- Rear wall of a sealed outdoor inverter: electronics in front, wet cooling air behind. 20,000 a year.
- Datum: plate centre, x right, z up, mm.
- Welded to a housing wall, 734 x 550 outside, corners R25.
- Heat sink at (-56, -31): five modules 62 x 122, pitch 76, pass through. Seal line 408 x 184. M5 threads in the sink at x 0, ±94, ±188, z ±80 from its centre.
- Boost choke shell at (-56, 174): leads within 27 of five centres, pitch 82. M5 at x ±58, ±174, z ±53, outside its seal.
- Output choke shell at (245, 44): three chokes at a vertical pitch of 122, each with a pair of leads 60 wide overall, 24 above its centre. M5 at x ±65, z ±56, ±168, outside its seal.
- Side plates: M6 at x ±344, z -53, 23, 99, 175; they carry 2,430 N.
- Shroud: M4 at x ±335, z -195, -129, 243.
- Fan socket M20 at (168, -251).
- 52 supports for boards, cables and a fan, three earth studs: positions from the layout inside.

The plate has to carry the heavy parts and still keep water out, so each hole depends on which side of a seal it lies.

It is 5052 sheet, 3.04 thick, which welds to the housing. With this many holes at 20,000 a year, one die pierces and blanks it in a single stroke.

The sink's screws lie inside its seal, so plain 5.5 holes will do. The shell, side plate and shroud screws lie on the wet side. Their holes, 6.4, 8.7 and 5.4, take blind pressed-in nuts, which close them.

The sink window is 380 x 136. It clears the row of modules by 7 all round and leaves the seal a flat land. The chokes get separate openings: five of 58 diameter and three of 84 x 72. Webs of 24 and 50 stay between them, where one long slot would leave the plate limp behind its heaviest loads.

The part in CadQuery (millimetres):

```python
"""Back plate, drawn flat as seen from the front: y here is the brief's z, and z runs from the wet face toward the front.

The parts' heights count from the soles of the inverter's feet, 381 below the plate's centre.
"""

import math
import cadquery as cq

SIDES = (-1, 1)


def grid(xs, ys):
    return [(x, y) for y in ys for x in xs]


def row(middle, pitch, count):
    return [middle + pitch * (k - (count - 1) / 2) for k in range(count)]


def corners(width, height, middle=(0, 0)):
    return grid(row(middle[0], width, 2), row(middle[1], height, 2))


def shifted(spots, by, sign=1):
    return [(x + sign * by[0], y + sign * by[1]) for x, y in spots]


def turned(x, y, angle):
    c, s = math.cos(math.radians(angle)), math.sin(math.radians(angle))
    return x * c - y * s, x * s + y * c


PLATE = 3.04
CLEAR = {3: 3.4, 4: 4.5, 5: 5.5, 6: 6.6}
CLINCH = {4: (5.4, 7.9, 2), 5: (6.4, 8.7, 2), 6: (8.7, 11, 4)}  # hole, body, height
STANDOFF_D = 7.1
MID_Z = 381
HOUSING_W = 734
HOUSING_H = 550
HOUSING_R = 25
EARTH_STUDS = [(109, 150), (-338, 602), (298, 140)]
SIDE_X = 369
SIDE_Z = 442
SIDE_BOLTS = grid([25], row(0, 76, 4))
TRACKERS = 5
AC_AT = (175, 104)
POLE_PITCH = 33
POLES = row(0, POLE_PITCH, 5)  # PE, N, L1, L2, L3
GLAND_PLAY = 0.3
SINK_AT = (-56, 350)
SINK_WINDOW = (380, 136)
SINK_SCREWS = grid(row(0, 94, 5), row(0, 160, 2))
SHELL_SCREW = 11
BOOST_AT, BOOST_ROOM = (-56, 555), (414, 84, 74)
BOOST_PITCH = 82
BOOST_WINDOW = 58
BOOST_CHOKES = grid(row(0, BOOST_PITCH, TRACKERS), [0])
BOOST_SCREWS = grid(row(0, 116, 4), row(0, BOOST_ROOM[1] + 2 * SHELL_SCREW, 2))
OUTPUT_AT, OUTPUT_ROOM = (245, 425), (108, 376, 88)
OUTPUT_PITCH, OUTPUT_WINDOW = 122, (84, 72)
OUTPUT_CHOKES = grid([0], row(0, OUTPUT_PITCH, 3))
OUTPUT_SCREWS = grid(row(0, OUTPUT_ROOM[0] + 2 * SHELL_SCREW, 2), row(0, 112, 4))
SHROUD_TABS = (186, 252, 624)
SHROUD_SCREW_X = 335
FAN_SOCKET_AT = (168, 130)
FAN_SOCKET_THREAD = 20
STIRRER_AT = (35, 172)
STIRRER_TILT = 25
STIRRER_HOLES = grid(row(0, 50, 2), [-15])
STIRRER_SCREWS = shifted([turned(x, y, STIRRER_TILT) for x, y in STIRRER_HOLES], STIRRER_AT)
POWER_AT = SINK_AT
POWER_HOLES, GUIDE_HOLES = grid((-20, 56), row(0, 256, 2)), corners(380, 256)
DC_SURGE_AT = (-198, 568)
DC_SURGE_HOLES = [*corners(234, 96), (9, -52)]
RELAY_AT = (244, 474)
RELAY_HOLES = grid(row(0, 156, 2), (-102, 16, 134))
LINK_X = [AC_AT[0] + x for x in POLES[2:]]
AC_SURGE_AT = (313, 214)
AC_SURGE_HOLES = corners(38, 104)
CONTROL_AT = (56, 566)
CONTROL_HOLES = corners(160, 92)
SUPPLY_AT = (-306, 438)
SUPPLY_HOLES = [(-21, -58), *corners(72, 116)[1:]]  # the first stands 15 inward of its corner, to leave the screwdriver room
RECOVERY_AT = (-56, 167)
RECOVERY_HOLES = corners(72, 72)
HOLDER_Z = 216
HOLDER_HOLES = grid(row(0, 104, 2), [-13])
TIE_RAIL_HOLES = grid(row(0, 76, 2), [0])
UPRIGHT_RAILS = grid(row(-12, BOOST_PITCH, 3), BOOST_AT[1:])  # between the windows of the boost chokes
LEVEL_RAILS = grid(OUTPUT_AT[:1], row(OUTPUT_AT[1], OUTPUT_PITCH, 2))  # between those of the output chokes
TIE_MOUNTS = [(-317, 345), (210, 160), (66, 138)]

SIDE_NUTS = [(side * (SIDE_X - x), SIDE_Z + z) for side in SIDES for x, z in SIDE_BOLTS]
SHELL_NUTS = shifted(BOOST_SCREWS, BOOST_AT) + shifted(OUTPUT_SCREWS, OUTPUT_AT)
SHROUD_NUTS = grid(row(0, 2 * SHROUD_SCREW_X, 2), SHROUD_TABS)
HOLDER_SPOTS = shifted(HOLDER_HOLES, (LINK_X[1], HOLDER_Z))
RAISED_THICK = shifted(DC_SURGE_HOLES, DC_SURGE_AT) + shifted(RELAY_HOLES, RELAY_AT) + shifted(AC_SURGE_HOLES, AC_SURGE_AT)
SHORT_PILLARS = RAISED_THICK + shifted(CONTROL_HOLES, CONTROL_AT) + HOLDER_SPOTS
LONG_PILLARS = shifted(GUIDE_HOLES, POWER_AT)
SHELF_PILLARS = shifted(SUPPLY_HOLES[2:], SUPPLY_AT)
LOW_THIN = shifted(SUPPLY_HOLES[:2], SUPPLY_AT) + shifted(RECOVERY_HOLES, RECOVERY_AT)
RAIL_SCREWS = [spot for rails, holes in ((UPRIGHT_RAILS, [hole[::-1] for hole in TIE_RAIL_HOLES]), (LEVEL_RAILS, TIE_RAIL_HOLES)) for rail in rails for spot in shifted(holes, rail)]
STANDOFFS = SHORT_PILLARS + LONG_PILLARS + shifted(POWER_HOLES, POWER_AT) + SHELF_PILLARS + LOW_THIN + STIRRER_SCREWS + RAIL_SCREWS + TIE_MOUNTS

holes = [(CLINCH[6][0], SIDE_NUTS), (CLINCH[5][0], SHELL_NUTS), (CLINCH[4][0], SHROUD_NUTS), (STANDOFF_D, STANDOFFS), (6, EARTH_STUDS),
         (CLEAR[5], shifted(SINK_SCREWS, SINK_AT)), (BOOST_WINDOW, shifted(BOOST_CHOKES, BOOST_AT)), (FAN_SOCKET_THREAD + GLAND_PLAY, [FAN_SOCKET_AT])]
soles = cq.Workplane("XY", origin=(0, -MID_Z, 0))  # heights count from the soles of the feet

plate = cq.Workplane("XY").rect(HOUSING_W, HOUSING_H).extrude(PLATE).edges("|Z").fillet(HOUSING_R)
for window, spots in [(SINK_WINDOW, [SINK_AT]), (OUTPUT_WINDOW, shifted(OUTPUT_CHOKES, OUTPUT_AT))]:
    plate = plate.cut(soles.pushPoints(spots).rect(*window).extrude(PLATE).edges("|Z").fillet(6))
for diameter, spots in holes:
    plate = plate.cut(soles.pushPoints(spots).circle(diameter / 2).extrude(PLATE))

result = plate
```
